This piece closes the rear of a fibre plug, backs its spring and anchors the cable. Sizes are in mm; x runs from the latch datum towards the cable.
- Housing bore at x 15.9: 7.75 x 3.55 plus Ø5.3, narrowing forward 0.5° a side. Side windows 2.9 wide end at x 3.85, raked 12°. Notches 4.1 wide, above and below, start at x 12.7; a Ø7.6 counterbore at x 15.2.
- Spring Ø4.9, x 2.0 to 9.0, up to 10.7 N; the plate before it must stop at x 2.7.
- Splice protector 3.4 x 1.6 reaches x 16.5 and moves back 1.3.
- The whole piece passes over Ø3.0 cable.
- Screwed cap from x 16.1: thread 7.3/6.3, pitch 1.5, a groove crossing +y at x 16.8. It clamps slit jacket and yarn, 0.5 thick, inside Ø6.0 from x 21.8, then a cone from x 23.2 to Ø5.1 at 24.2.
- A sleeve above the housing reaches x 15.4.
- Pull 66 N; 33 N sideways at x 32.8.
- 100,000 a year.

Two arms snap into the housing's windows. Their barbs stand 0.47 mm proud, so each arm bends 0.42 mm over about 5.2 mm: 1.5 x 1.26 x 0.42 / 5.2² = 2.9% strain at most. PPSU takes that; a glass-filled plastic could break. The hollow between the arms widens forward, so they can bend past the spring. Their tips stop the plate at x 2.7.

The block from x 9.0 to 15.4 fits the bore with 0.1 mm play and carries side pull. Pads 3.9 mm wide sit in the notches. The collar has 0.2 mm to go forward, so the barbs can click out, and above the pads it stands back to clear the sleeve.

The tunnel is a 4.5 x 2.6 mm oval for the splice, joined with a 3.15 mm round bore for the cable. Outside, a shallow thread draws from split mould halves. A 5.2 mm nozzle leaves 0.4 mm under the cap, which squeezes the pack, and two lands between the jacket's halves stop it turning.

The part in FreeCAD (millimetres):

```python
"""Spring push."""

import math

import FreeCAD as App
import Part
from FreeCAD import Vector

DRAFT = 0.5
FACE_X = -9
FERRULE_L = 8
FERRULE_STROKE = 1.3
FERRULE_END = FACE_X + FERRULE_L
KEEPER_L = 2.4
SEAT_L = 0.6
KEEPER_END = FERRULE_END + KEEPER_L
SEAT_END = KEEPER_END + SEAT_L
HOOK_W = 2.9
HOUSING_END = 15.9
NOTCH_W = 4.1
BORE_W, BORE_T, BORE_R, BORE_D = 7.75, 3.55, 0.45, 5.3  # sizes at the rear mouth
CATCH_X = 3.85
SLIDE_PLAY = 0.2
MAIN_D = 4.9
MAIN_L = 7
PAD_X, PAD_T, PAD_R = 13.3, 5.5, 0.5
COLLAR_X, COLLAR_L, COLLAR_D = 15.4, 0.5, 7.4
PUSH_PLAY = 0.1  # its long, close seat in the housing takes a side pull off the barbs
CLICK = 0.2  # it goes in so much further than it sits, for the barbs to spring out
ARM_NECK_X, ARM_FLEX = 4.9, (0.55, 0.3, 0.05)  # room for the arms to bend in past the spring, at tip, neck and root
ARM_GAP = 4.8  # between the arms' edges
BARB_H, BARB_LAND, BARB_RAKE = 0.47, 0.3, 12  # raked, so that a pull on the cable draws the barbs in deeper
TUNNEL_W, TUNNEL_T, TUNNEL_L = 4.5, 2.6, 9.5  # the heat sleeve floats in it
FUNNEL_D, FUNNEL_L, PASSAGE_D = 4, 0.4, 3.15  # the whole bore passes over the cable's jacket
THREAD_D, THREAD_PITCH, THREAD_DEPTH, THREAD_CREST = 7, 1.5, 0.5, 0.3
THREAD_X, THREAD_TURNS, THREAD_END = 15.3, 4, 20.8  # a crest crosses +y at THREAD_X
NOZZLE_D, CONE_X, CONE_TIP_D, PUSH_END = 5.2, 23.2, 4.3, 24.2  # jacket and yarn are clamped on this nozzle and its cone
LAND_H, LAND_ARC = 0.25, 80  # two lands stand between the jacket's halves, so that it can't turn
ARM_X = KEEPER_END + FERRULE_STROKE  # the arms' tips stop the keeper
PUSH_X = SEAT_END + MAIN_L
TUNNEL_END = PUSH_X + TUNNEL_L
STUD_X = COLLAR_X + COLLAR_L
FLANK = math.tan(math.radians(30))
RAKE = math.tan(math.radians(BARB_RAKE))
ARM_Y = (BORE_W - PUSH_PLAY) / 2 - (HOUSING_END - CATCH_X) * math.tan(math.radians(DRAFT))  # an arm's outside, at its barb
OVERCUT = 0.1
AXIS = Vector(1, 0, 0)


def spread(length):
    """How much wider a drafted bore is at its mouth."""
    return 2 * length * math.tan(math.radians(DRAFT))


def polygon(points):
    """The flat face inside these points."""
    return Part.Face(Part.makePolygon(points + points[:1]))


def turned(points, angle=360):
    """The outline of points (x, radius), revolved about the axis from +y."""
    return polygon([Vector(x, r, 0) for x, r in points]).revolve(Vector(0, 0, 0), AXIS, angle)


def rounded(x, radius, corners):
    """The outline, square to the axis at x, around corners (y, z, the angle that each one faces)."""
    reach = 180 / len(corners)
    arcs = []
    for y, z, facing in corners:
        angles = [math.radians(facing + turn) for turn in (-reach, 0, reach)]
        arcs.append([Vector(x, y + radius * math.cos(a), z + radius * math.sin(a)) for a in angles])
    edges = []
    for arc, following in zip(arcs, arcs[1:] + arcs[:1]):
        edges.append(Part.Arc(*arc).toShape())
        edges.append(Part.LineSegment(arc[2], following[0]).toShape())
    return Part.Wire(edges)


def drafted(x, end, radius, corners):
    """A rounded outline, drawn from x to its narrower end."""
    end_radius = radius - spread(abs(end - x)) / 2
    return Part.makeLoft([rounded(x, radius, corners), rounded(end, end_radius, corners)], True, True)


def thread_turns(start, turns, r_root, w_root, r_mouth):
    """Turns of a right-hand 60 degree groove, one solid each; the first begins on +y at x = start."""
    w_mouth = w_root + 2 * abs(r_mouth - r_root) * FLANK
    groove = [(r_root, -w_root / 2), (r_mouth, -w_mouth / 2), (r_mouth, w_mouth / 2), (r_root, w_root / 2)]
    profile = Part.makePolygon([Vector(r, 0, z) for r, z in groove + groove[:1]])
    helix = Part.makeHelix(THREAD_PITCH, THREAD_PITCH, r_root)
    turn = Part.Wire(helix.Edges).makePipeShell([profile], True, True)
    turn.Placement = App.Placement(Vector(start, 0, 0), App.Rotation(Vector(1, 1, 1), 120))  # x to y, y to z, z to x
    return [turn.translated(Vector(k * THREAD_PITCH, 0, 0)) for k in range(turns)]


def nozzle(x, above=0):
    """From x to its tip, the points (x, radius) that lie so far above the spring push's nozzle."""
    return [(x, NOZZLE_D / 2 + above), (CONE_X, NOZZLE_D / 2 + above), (PUSH_END, CONE_TIP_D / 2 + above)]


def push_cradle():
    """The hollow between the arms: it holds the main spring, and widens so that the arms can bend in past it."""
    wall = [(x, MAIN_D / 2 + flex) for x, flex in zip((ARM_X, ARM_NECK_X, PUSH_X), ARM_FLEX)]
    gap = Part.makeBox(PUSH_X - ARM_X, ARM_GAP, MAIN_D, Vector(ARM_X, -ARM_GAP / 2, -MAIN_D / 2))
    cones = [
        Part.makeCone(r, next_r, next_x - x, Vector(x, 0, 0), AXIS)
        for (x, r), (next_x, next_r) in zip(wall, wall[1:])
    ]
    return gap.multiFuse(cones)


def push_tunnel():
    """Behind the spring's seat: a funnel, a round bore for the jacket, and a wider oval in which the heat sleeve floats."""
    funnel_end = PUSH_X + FUNNEL_L
    bore = turned([
        (PUSH_X, 0),
        (PUSH_X, FUNNEL_D / 2),
        (funnel_end, FUNNEL_D / 2 - FUNNEL_L),
        (funnel_end, PASSAGE_D / 2),
        (TUNNEL_END, PASSAGE_D / 2),
        (PUSH_END, (PASSAGE_D + spread(PUSH_END - TUNNEL_END)) / 2),
        (PUSH_END, 0),
    ])
    y = (TUNNEL_W - TUNNEL_T) / 2
    return bore.fuse(drafted(PUSH_X, TUNNEL_END, TUNNEL_T / 2, [(y, 0, 0), (-y, 0, 180)]))


major, hook, play = THREAD_D / 2, CATCH_X + BARB_H * RAKE, PUSH_PLAY + spread(HOUSING_END - COLLAR_X)
root_w = THREAD_PITCH - THREAD_CREST - 2 * THREAD_DEPTH * FLANK
barb = [(CATCH_X, ARM_Y - BARB_H), (CATCH_X, ARM_Y), (hook, ARM_Y + BARB_H), (hook - BARB_LAND, ARM_Y + BARB_H), (ARM_X, ARM_Y - OVERCUT)]
land = [*nozzle(THREAD_END - 2 * LAND_H, LAND_H), *reversed(nozzle(THREAD_END - 2 * LAND_H, -LAND_H))]

stud = turned([
    (STUD_X, 0),
    (STUD_X, major),
    (THREAD_END - (THREAD_D - NOZZLE_D) / 2, major),
    *nozzle(THREAD_END),
    (PUSH_END, 0),
])
for angle in (0, 180):
    stud = stud.fuse(turned(land, LAND_ARC).rotated(Vector(0, 0, 0), AXIS, angle - LAND_ARC / 2))
stud = stud.removeSplitter()
for turn in thread_turns(THREAD_X - THREAD_PITCH / 2, THREAD_TURNS + 1, major - THREAD_DEPTH, root_w, major + OVERCUT):
    stud = stud.cut(turn)

corner_y, corner_z = (BORE_W - play) / 2 - BORE_R, (BORE_T - play) / 2 - BORE_R
section = [(corner_y, corner_z, 45), (-corner_y, corner_z, 135), (-corner_y, -corner_z, 225), (corner_y, -corner_z, 315)]
pad_w = NOTCH_W - SLIDE_PLAY
pads = Part.makeBox(COLLAR_X - PAD_X, pad_w, PAD_T, Vector(PAD_X, -pad_w / 2, -PAD_T / 2))
pads = pads.makeFillet(PAD_R, [
    e for e in pads.Edges
    if e.BoundBox.XMax < PAD_X + PAD_R and e.BoundBox.ZLength > PAD_T / 2
])
collar = Part.makeCylinder(COLLAR_D / 2, COLLAR_L, Vector(COLLAR_X, 0, 0), AXIS)
# above the pads the collar stands back, so that the sleeve keeps its stroke while the boot is pushed
for z in (PAD_T / 2, -PAD_T / 2 - COLLAR_D):
    collar = collar.cut(Part.makeBox(
        CLICK + OVERCUT, 2 * COLLAR_D, COLLAR_D, Vector(COLLAR_X - OVERCUT, -COLLAR_D, z)
    ))

push = drafted(COLLAR_X, ARM_X, BORE_R, section)  # body and arms follow the housing's draft
push = push.fuse(turned([
    (PUSH_X, 0),
    (PUSH_X, (BORE_D - play - spread(COLLAR_X - PUSH_X)) / 2),
    (COLLAR_X, (BORE_D - play) / 2),
    (COLLAR_X, 0),
]))
push = push.cut(push_cradle()).fuse(pads).fuse(collar)
barb_w = HOOK_W - SLIDE_PLAY
for side in (1, -1):
    outline = polygon([Vector(x, side * y, -barb_w / 2) for x, y in barb])
    push = push.fuse(outline.extrude(Vector(0, 0, barb_w)))
push = push.removeSplitter().fuse(stud).cut(push_tunnel())

result = push
Part.show(result)
```
